A child's bunk bed needs 160,000 of these cross-pieces a year to carry its mattresses. Each lies across the bed between side rails 902 mm apart and rests on a 35 mm wide batten along each rail. Screws of 4 x 35 mm go down into the battens, 856 mm apart and equally far from the bed's centreline. The pieces repeat every 126 mm, and the gap between neighbours may not exceed 75 mm. A knee through the mattress puts 1000 N on two of them, at mid-span; now and then a child will stand on one with the mattress off. The screw heads must not catch on the mattress cover.

The clear span is 902 less two battens, 832 mm. Half of 1000 N at its middle makes 104 N·m. A 70 x 20 mm section has a modulus of 4,667 mm³, so the stress is 22 MPa, and 45 MPa if one piece takes it all. At 15 mm thick those would be 40 and 79 MPa. Knot-free pine breaks at roughly 80 MPa, so 20 mm it is, and no knots.

The 70 mm width leaves gaps of 56 mm. A length of 896 mm gives 3 mm of play at each end and 32 mm of overlap on each batten.

The screw holes are 20 mm from the ends, five screw diameters, to resist splitting. They are 4.5 mm across and countersunk to 8 mm, so the heads lie flush. The long edges have a 2 mm radius for the mattress cover. Moulding, cross-cutting and drilling suit the large number.

The model, in CadQuery:

```python
"""Slat."""

import cadquery as cq

EASE = 2  # radius on the long edges of all timber
SLAT_L = 896
SLAT_W = 70
SLAT_T = 20
SLAT_SCREW_SET = 20  # from a slat's end
SLAT_SCREW_X = SLAT_L / 2 - SLAT_SCREW_SET
SLAT_SCREW = (4, 35)

timber = (
    cq.Workplane("XY")
    .box(SLAT_L, SLAT_W, SLAT_T, centered=(True, True, False))
    .edges("|X")
    .fillet(EASE)
)

result = (
    timber.faces(">Z")
    .workplane(origin=(0, 0, SLAT_T))
    .pushPoints([(way * SLAT_SCREW_X, 0) for way in (-1, 1)])
    .cskHole(SLAT_SCREW[0] + 0.5, 2 * SLAT_SCREW[0], 90)
)
```
